Two of these pins join a pair of parallel arms to a welded fork; that makes 240 a year.

From the pin's middle outwards, on both sides alike:
- sleeve, 41 mm bore, from the middle to the bearing's inner ring
- bearing, 40 mm bore, centred at 112 mm
- spacer and shim, 41 mm bore, from the inner ring to the cheek
- fork cheek, from 140 to 160 mm, with a 40 mm H7 hole for the upper pin and an oversize slot for the lower one
- flat bar, from 160 to 180 mm, with a 25 mm H7 hole

The upper pin sits in the cheeks and carries the bars. The lower one hangs in the bars alone. The whole stack, from one bar's outer face to the other's, has to be clamped together lengthwise.

Worst loads through the bearings are 36 kN on the upper pin and 21 kN on the lower. The pin goes in from one side, after the arms are in place.

The pin enters from one side, so its body keeps one diameter, 39.98 mm, through cheeks and bearings. Only the ends step down, to 24.98 mm for the bars.

For a safe figure I let the bars carry the upper pin's whole load. Then 18 kN acts 58 mm inside each bar's middle: 18,000 × 58 / 6,283 ≈ 166 MPa, roughly half the yield of C45.

The body is 317 mm long and the whole pin 357 mm. So each shoulder ends 1.5 mm inside the cheek's outer face, and each end 1.5 mm inside the bar's. M12 screws, in holes tapped 32 mm deep at both ends, therefore pull on the stack and not on the pin.

It is turned from bar, ground between centres for the bearing fit, and zinc plated. The ends have a 1 mm lead-in that finds the holes.

The part in FreeCAD (millimetres):

```python
"""Head pin. Its axis is z, with one end at z = 0; the middle, from which the brief counts, is at z = 178.5."""

import FreeCAD as App
import Part
from FreeCAD import Vector

EDGE = 1  # lead-in on turned edges
CHEEK_T = 20
CHEEK_Y = 140
BAR_T = 20
PIN_D, PIN_PLAY, SPIGOT_D = 40, 0.02, 25
PIN_SHORT = 1.5
END_THREAD = 32


def pivot_pin(half_width, bar):
    """Shoulders and ends stand a little short, so that the end screws clamp bars, cheeks, shims, spacers, inner rings and sleeve together."""
    shoulder, end = half_width - PIN_SHORT, half_width + bar - PIN_SHORT
    low, high, top = end - shoulder, end + shoulder, 2 * end
    spigot_r, pin_r, bore_r = (SPIGOT_D - PIN_PLAY) / 2, (PIN_D - PIN_PLAY) / 2, 12 / 2
    # Every edge that can be seen from an end has a lead-in.
    outside = [
        (spigot_r - EDGE, 0), (spigot_r, EDGE), (spigot_r, low),
        (pin_r - EDGE, low), (pin_r, low + EDGE), (pin_r, high - EDGE), (pin_r - EDGE, high),
        (spigot_r, high), (spigot_r, top - EDGE), (spigot_r - EDGE, top),
    ]
    inside = [
        (bore_r + EDGE, 0), (bore_r, EDGE), (bore_r, END_THREAD), (0, END_THREAD),
        (0, top - END_THREAD), (bore_r, top - END_THREAD), (bore_r, top - EDGE), (bore_r + EDGE, top),
    ]
    points = [Vector(r, 0, z) for r, z in outside + inside[::-1]]
    half_section = Part.Face(Part.makePolygon(points + points[:1]))
    return half_section.revolve(Vector(0, 0, 0), Vector(0, 0, 1), 360)


result = pivot_pin(CHEEK_Y + CHEEK_T, BAR_T)
Part.show(result)
```
